Nine stator coils of a servo motor are joined into three phases by this board, which sits on their plastic end caps and takes 17 A peaks. From the motor's axis, with teeth at 288° and every 40° on, each tooth brings two 0.6 mm wires at radius 21.7 mm, 3 mm either side of its centreline, and a locating tab 2.2 mm wide between them; a three-pin header has 1.2 mm pins 3.5 mm apart in a tangential row at radius 19.2 mm and 270°, while a temperature sensor and its header each have two 0.6 mm pins 2 mm apart at 308°, at radii 21.8 and 19.2 mm. The housing's bore is 48 mm with a 2.4 mm round rib centred on it at 108° that must clock the stator, resin fills the space down to a 30 mm bore, and 20,000 are needed yearly.

Loose jumpers between nine coils would leave eighteen wire ends to join by hand, with no fixed place. An etched ring of FR4 puts every wire end in a hole of its own; four copper layers serve the three phases and the star point.

The ring is 47.4 mm outside, 0.3 mm clear of the housing, and 30.4 mm inside, so resin covers its inner edge. That leaves 8.5 mm of width for the tracks, and 5.7 mm at the notches. It is 1.6 mm thick.

Nine notches, 2.4 mm wide and open to the rim, drop over the tabs with 0.1 mm a side and line up all eighteen wire holes at once. Those holes are 0.9 mm for 0.6 mm wire, the same as for the sensor and its header. The power pins get 1.4 mm.

A round notch of 2.7 mm at 108° takes the housing's rib with 0.15 mm of play all round, so the headers end up where they should.

The part in build123d (millimetres):

```python
"""Connection board."""

import functools
import math
from build123d import *

EDGE = 0.3  # the notches for the tabs reach so far inside YOKE_AT
HOUSING_CORE_D = 48
KEY_D = 2.4
KEY_ANGLE = 108
KEY_PLAY = 0.3
TEETH, FIRST_TOOTH = 9, 288
YOKE_AT = 21.2
TAIL_X = 21.7
TAIL_Y = 3
BOARD_D, BOARD_BORE, BOARD_T, BOARD_NOTCH_W = 47.4, 30.4, 1.6, 2.4
TAIL_HOLE_D, LEAD_HOLE_D = 0.9, 1.4
SENSOR_ANGLE, SENSOR_R, SENSOR_PITCH = FIRST_TOOTH + 180 / TEETH, 21.8, 2
HEADER_R = 19.2
POWER_ANGLE, POWER_PITCH = 270, 3.5
POWER_POLES, SENSOR_POLES = (POWER_PITCH, 0, -POWER_PITCH), (-SENSOR_PITCH / 2, SENSOR_PITCH / 2)  # U, V, W; the Pt1000


def polar(r, angle):
    return r * math.cos(math.radians(angle)), r * math.sin(math.radians(angle))


KEY_PLACE = polar(HOUSING_CORE_D / 2, KEY_ANGLE)
TOOTH_ANGLES = [FIRST_TOOTH + 360 / TEETH * k for k in range(TEETH)]


def turned(x, y, angle):
    return tuple(Vector(x, y).rotate(Axis.Z, angle))[:2]


TAIL_PLACES = [[turned(TAIL_X, side * TAIL_Y, angle) for side in (-1, 1)] for angle in TOOTH_ANGLES]
POWER_PIN_PLACES = [turned(HEADER_R, y, POWER_ANGLE) for y in POWER_POLES]
SENSOR_PLACES = [turned(SENSOR_R, y, SENSOR_ANGLE) for y in SENSOR_POLES]
SENSOR_PIN_PLACES = [turned(HEADER_R, y, SENSOR_ANGLE) for y in SENSOR_POLES]


def board_outline():
    with BuildSketch(mode=Mode.PRIVATE) as outline:
        Circle(BOARD_D / 2)
        Circle(BOARD_BORE / 2, mode=Mode.SUBTRACT)
        with PolarLocations(YOKE_AT - EDGE, TEETH, FIRST_TOOTH):
            RectangleRounded(6, BOARD_NOTCH_W, 0.6, align=(Align.MIN, Align.CENTER), mode=Mode.SUBTRACT)
        with Locations(KEY_PLACE):
            Circle((KEY_D + KEY_PLAY) / 2, mode=Mode.SUBTRACT)
    return outline.sketch


@functools.cache
def make_connection_board():
    with BuildPart() as board:
        extrude(board_outline(), amount=BOARD_T)
        with Locations(*[p for pair in TAIL_PLACES for p in pair], *SENSOR_PLACES, *SENSOR_PIN_PLACES):
            Hole(TAIL_HOLE_D / 2)
        with Locations(*POWER_PIN_PLACES):
            Hole(LEAD_HOLE_D / 2)
    return board.part


result = make_connection_board()
```
